The elbow motor of a painting robot comes out through a round opening in the housing. Design the cover for it.

- Opening 150 mm across, in a seat 178 mm across, with six M5 threads, 10 mm deep, on a 163 mm circle.
- A flat rubber gasket, 0.8 mm thick when squeezed, lies between.
- The motor's end is 13 mm inside the gasket's outer face, on the axis.
- The housing holds 1 kPa of purge air. Technicians measure that pressure here, so the cover needs a port for an M8 plug with 8 mm of thread, sealed under its collar.
- Outside there is overspray and solvent.
- Yearly quantity: 200.

Purge pressure pushes with only 1,000 Pa × 0.0177 m² = 18 N, so strength doesn't set the thickness. The test port does: the M8 plug has 8 mm of thread, and an 8 mm plate holds all of it without a welded boss, and without the plug reaching toward the motor. The same thickness keeps the disc flat between screws 81.5 mm apart, so the gasket is pressed evenly.

The disc is 176 mm across, 1 mm inside the seat's edge all round. Six plain 5.5 mm holes take cap screws, whose heads stand on the face and are easy to reach. The port lies 50 mm off centre, which leaves the middle clear.

It is laser-cut from 5052 sheet, then drilled, tapped and painted against solvent. The back stays flat, with nothing on it to machine.

The part in OpenSCAD (millimetres):

```openscad
// Side cover.

$fn = 96;

SIDE_D = 176;
SIDE_T = 8;
SIDE_PCD = 163;
SIDE_SCREWS = 6;
CLEAR_D = 5.5;  // M5 clearance

TEST_PORT = [-50, 0];  // purge test plug in the elbow's side cover
TEST_PORT_D = 8;  // M8 thread

linear_extrude(SIDE_T)
    difference() {
        circle(d = SIDE_D, $fn = 360);

        for (k = [0 : SIDE_SCREWS - 1])
            rotate(360 * k / SIDE_SCREWS)
                translate([SIDE_PCD / 2, 0])
                    circle(d = CLEAR_D);

        translate(TEST_PORT)
            circle(d = TEST_PORT_D);
    }
```
